The middle of a gripper's finger face is open, and dirt must be kept from the mechanism behind it. Design the closure. z = 0 is the housing's face, and z runs inward.

The housing has a seat 20 mm wide and 0.5 mm deep. Behind it, at 90, 210 and 330°, are bays 11.9 mm wide that reach 9.9 mm from the axis. They end at z = 2.7, where 12 mm wide jaw slots open behind lips.

A 17.96 mm wedge comes to z = 0.7. Each jaw has a 6 mm wide nose passing at z = 0.9. Its outer part comes to 9.7 mm from the axis, up to 12 mm wide beyond z = 2.7. Nothing may stand out past the finger plane at z = -0.8.

There is no room for screws. A 0.2 mm thick name label, 17.3 mm across with flats 7.6 mm from the centre toward the jaws, must lie protected. Temperature 5 to 90 °C; 1,500 a year, and a simple tool only.

With no room for screws, the cap has to snap in, and six springy legs in one piece point to a moulding. PA6 is tough enough for them.

The plate is 19.6 mm wide and 1.1 mm thick. It rests on the seat's shoulder and stays 0.2 mm behind the finger plane. Flats 9 mm from the centre leave 0.7 mm to the closed jaws.

The legs stand 30° to each side of every jaw, between its nose and the wall of the bay, which also stops the cap from turning. They are 0.6 mm thick at the root and stay outside the wedge's path. Their barbs reach 10.2 mm from the axis and so catch 0.3 mm behind the lips.

The legs' outsides are flush with the plate's rim. Tapered blocks on the cavity can therefore form them up to the barbs, and the mould needs no slides. A 0.25 mm recess keeps the label's face below the rim.

The model, in build123d:

```python
"""Centre cap: z runs inward from its outer face, which lies at z = -0.6 from the housing's face."""

from math import cos, radians, sin, tan
from build123d import *

JAW_ANGLES = (90, 210, 330)
OUTWARD = (Align.MIN, Align.CENTER)
PROUD = 0.8  # the jaws stand out of the housing's face
LIP_Z = 2.7
SEAT_DEPTH = 0.5
CAP_Z, CAP_D, CAP_FLAT_R, CAP_CHAMFER = 0.2, 19.6, 9, 0.4
CAP_T = PROUD + SEAT_DEPTH - CAP_Z
LEG_ANGLES = tuple(a + side * 30 for a in JAW_ANGLES for side in (-1, 1))
LEG_W, LEG_T, LEG_ROOT_R, LEG_DRAFT, LEG_TAPER = 1.5, 0.6, 0.3, 1, 3  # snap legs
BARB_D, BARB_CREST, BARB_H, BARB_PLAY = 20.4, 0.2, 1.2, 0.1
LEG_CATCH_Z = PROUD + LIP_Z + BARB_PLAY - CAP_Z
LEG_TIP_Z = LEG_CATCH_Z + BARB_H
CAP_LABEL_D, CAP_LABEL_FLAT_R = 17.3, 7.6
LABEL_PLAY = 0.15
CAP_RECESS = 0.25


def polar(r, angles, z=0):
    """Places at radius r whose x axes point outward."""
    return [Rot(0, 0, a) * Pos(r, 0, z) for a in angles]


def radial(angle, r=0, z=0):
    """The upright plane at radius r that faces outward; its y axis points up."""
    out = Vector(cos(radians(angle)), sin(radians(angle)), 0)
    return Plane(out * r + Vector(0, 0, z), x_dir=(-out.Y, out.X, 0), z_dir=out)


def three_flats(d, flat_r):
    """A disc with a flat toward each jaw."""
    with BuildSketch() as disc:
        Circle(d / 2)
        with Locations(*polar(flat_r, JAW_ANGLES)):
            Rectangle(d, d, align=OUTWARD, mode=Mode.SUBTRACT)
    return disc.sketch


def leg_rooms():
    """The six tapered sectors in which the cap's snap legs stand."""
    with BuildPart() as rooms:
        with BuildSketch(*[radial(a, CAP_D / 4, CAP_T) for a in LEG_ANGLES]):
            Trapezoid(LEG_W, LEG_TIP_Z, 90 - LEG_TAPER, align=(Align.CENTER, Align.MIN))
        extrude(amount=CAP_D / 2)
    return rooms.part


def leg_outside():
    """Corners (r, z) from a leg's root to its barb's crest."""
    neck = CAP_D / 2 + (LEG_CATCH_Z - CAP_T) * tan(radians(LEG_DRAFT))
    return [(CAP_D / 2, CAP_T), (neck, LEG_CATCH_Z), (BARB_D / 2, LEG_CATCH_Z)]


rim, lean = CAP_D / 2, tan(radians(LEG_DRAFT))
with BuildPart() as cap:
    # Snap legs beside the jaws' noses: the bays clock them, and they catch behind the guides' lips
    with BuildSketch(Plane.XZ) as leg:
        Polygon((rim - LEG_T, CAP_T), (rim / 2, CAP_T), (rim, CAP_T / 2), *leg_outside(),
                (BARB_D / 2, LEG_CATCH_Z + BARB_CREST), (rim - 0.1, LEG_TIP_Z),
                (rim - LEG_T + (LEG_TIP_Z - CAP_T) * lean, LEG_TIP_Z), align=None)
        fillet(leg.vertices().sort_by_distance((rim - LEG_T, CAP_T, 0))[0], LEG_ROOT_R)
    revolve(axis=Axis.Z)
    add(leg_rooms(), mode=Mode.INTERSECT)

    # Plate with the label's recess: it lies on the seat's shoulder
    extrude(three_flats(CAP_D, CAP_FLAT_R), amount=CAP_T)
    chamfer(cap.edges().group_by(Axis.Z)[0], CAP_CHAMFER)
    extrude(three_flats(CAP_LABEL_D + 2 * LABEL_PLAY, CAP_LABEL_FLAT_R + LABEL_PLAY), amount=CAP_RECESS, mode=Mode.SUBTRACT)

result = cap.part
```
